- Circuit board that is also the whole body of an 11 g vibrating beetle; it should look like one from above.
- Datum: centre line (x) and front edge (y, rearward), in mm.
- Eyes: two LEDs, flange 3.8, at x ±8.3, y 4.5; leads 0.5 square, 2.54 apart across the body.
- Antennae: 0.8 round wire at x ±2, y 5.5.
- Motor: 10 across, at y 18; leads 0.6 at x ±3.2, y 11.5.
- Switch: 10.5 across the body, 5.5 long, at y 27.3; pins 0.8 x 0.3 at x 0 and ±3.
- Six legs: 0.8 round wire at x ±8, y 16, 24.15 and 32.3. They dip below the top face beyond x ±15.
- Cell holder: 22 round at y 43.1, lug back to y 55.8; pins 0.8 x 0.2 at x 0, y 35 and 55.
- The motor shakes with 0.6 N. Indoor use.
- Beginners solder every lead.
- 3,000 a year, no dedicated tooling.

Nineteen leads need holes that a beginner can fill with solder, so this is a drilled and plated FR4 board with a routed outline. Neither step needs a dedicated tool. The thickness is the ordinary 1.6 mm.

The outline follows the parts. The abdomen is 29 mm wide, 3.5 mm more than the holder on each side, and the board ends at 58 mm, 2.2 mm behind the lug. The waist narrows to 16.5 mm and still leaves 3 mm beyond each end of the switch. The neck is 14 mm wide and separates the head from the thorax.

Every edge is straight or at 45 degrees. Inside corners are rounded for the router; the tightest, behind the head, has a 0.5 mm radius and needs a 1 mm cutter.

Holes are 0.2 mm over round leads: 1.0 for the wires and 0.8 for the motor leads. Flat and square leads are judged by their diagonal: 0.71 mm goes into 0.9 for the LEDs, and 0.85 mm or less into 1.1 for switch and holder.

CAD program (OpenSCAD, mm):

```openscad
// Body board.

$fn = 96;
eps = 0.1;

BOARD_W = 29;
BOARD_L = 58;
BOARD_T = 1.6;
HEAD_W = 25.5;
HEAD_L = 8.8;
LOBE_CUT = 2.15;
NOTCH_W = 7.4;
NOTCH_L = 2.5;
NECK_W = 13;
NECK_Y = 9.9;  // to the sharp corner
THORAX_W = 21.7;
WAIST_W = 15.7;
WAIST_Y = 28.6;  // to the sharp corner
TAIL_W = 10.6;
CORNER_R = 1;
NECK_R = 1.2;
WAIST_R = 1;
EYE_X = 8.3;
EYE_Y = 4.5;
ANTENNA_X = 2;
ANTENNA_Y = 5.5;
LEAD_X = 3.2;
LEAD_Y = 11.5;
SWITCH_Y = 27.3;
LEG_X = 8;
LEG_Y = 16;
LEG_PITCH = 8.15;
FRONT_Y = LEG_Y;
MIDDLE_Y = LEG_Y + LEG_PITCH;
REAR_Y = LEG_Y + 2 * LEG_PITCH;
MINUS_Y = 35;
HOLDER_PITCH = 20;
PLUS_Y = MINUS_Y + HOLDER_PITCH;
LEG_HOLE = 1.0;
LED_HOLE = 0.9;
LEAD_HOLE = 0.8;
SWITCH_HOLE = 1.1;
HOLDER_HOLE = 1.1;
LED_PITCH = 2.54;
SWITCH_PITCH = 3;
SIDES = [1, -1];
LED_PINS = [for (s = SIDES, k = SIDES) [s * EYE_X + k * LED_PITCH / 2, EYE_Y]];
ANTENNA_PINS = [for (s = SIDES) [s * ANTENNA_X, ANTENNA_Y]];
LEAD_PINS = [for (s = SIDES) [s * LEAD_X, LEAD_Y]];
LEG_PINS = [for (y = [FRONT_Y, MIDDLE_Y, REAR_Y], s = SIDES) [s * LEG_X, y]];
SWITCH_PINS = [for (k = [1, 0, -1]) [k * SWITCH_PITCH, SWITCH_Y]];
HOLDER_PINS = [[0, PLUS_Y], [0, MINUS_Y]];

// Head, thorax and abdomen; every edge is straight or at 45 degrees. Gives [x, y, radius] all round.
function body_corners() =
    let (
        head = HEAD_W / 2,
        neck = NECK_W / 2,
        thorax = THORAX_W / 2,
        waist = WAIST_W / 2,
        abdomen = BOARD_W / 2,
        r = CORNER_R,
        half = [
            [NOTCH_W / 2, NOTCH_L, r],
            [NOTCH_W / 2 + NOTCH_L, 0, r],
            [head - LOBE_CUT, 0, r],
            [head, LOBE_CUT, r],
            [head, HEAD_L - LOBE_CUT, r],
            [head - LOBE_CUT, HEAD_L, r],
            [neck + NECK_Y - HEAD_L, HEAD_L, r / 2],
            [neck, NECK_Y, NECK_R],
            [thorax, NECK_Y + thorax - neck, r],
            [thorax, WAIST_Y - thorax + waist, r],
            [waist, WAIST_Y, WAIST_R],
            [abdomen, WAIST_Y + abdomen - waist, r],
            [abdomen, BOARD_L - abdomen + TAIL_W / 2, r],
            [TAIL_W / 2, BOARD_L, r]
        ]
    )
    concat(half, [for (i = [len(half) - 1 : -1 : 0]) [-half[i][0], half[i][1], half[i][2]]]);

function xy(c) = [c[0], c[1]];
function unit(v) = v / norm(v);

// Points of the arc that rounds corner c between its neighbours a and b.
function corner_arc(a, c, b) =
    let (
        r = c[2],
        u = unit(xy(a) - xy(c)),
        v = unit(xy(b) - xy(c)),
        angle = acos(u * v),
        centre = xy(c) + unit(u + v) * r / sin(angle / 2),
        start = xy(c) + u * r / tan(angle / 2) - centre,
        from = atan2(start[1], start[0]),
        turn = sign(v[0] * u[1] - v[1] * u[0]) * (180 - angle),
        steps = ceil($fn * abs(turn) / 360)
    )
    [for (i = [0 : steps]) centre + r * [cos(from + turn * i / steps), sin(from + turn * i / steps)]];

module rounded_polygon(corners) {
    n = len(corners);
    polygon([
        for (i = [0 : n - 1])
            each corner_arc(corners[(i + n - 1) % n], corners[i], corners[(i + 1) % n])
    ]);
}

module holes(places, d) {
    for (p = places)
        translate([p[0], p[1], -eps])
            cylinder(d = d, h = BOARD_T + 2 * eps);
}

difference() {
    linear_extrude(BOARD_T)
        rounded_polygon(body_corners());
    holes(LED_PINS, LED_HOLE);
    holes(concat(ANTENNA_PINS, LEG_PINS), LEG_HOLE);
    holes(LEAD_PINS, LEAD_HOLE);
    holes(SWITCH_PINS, SWITCH_HOLE);
    holes(HOLDER_PINS, HOLDER_HOLE);
}
```
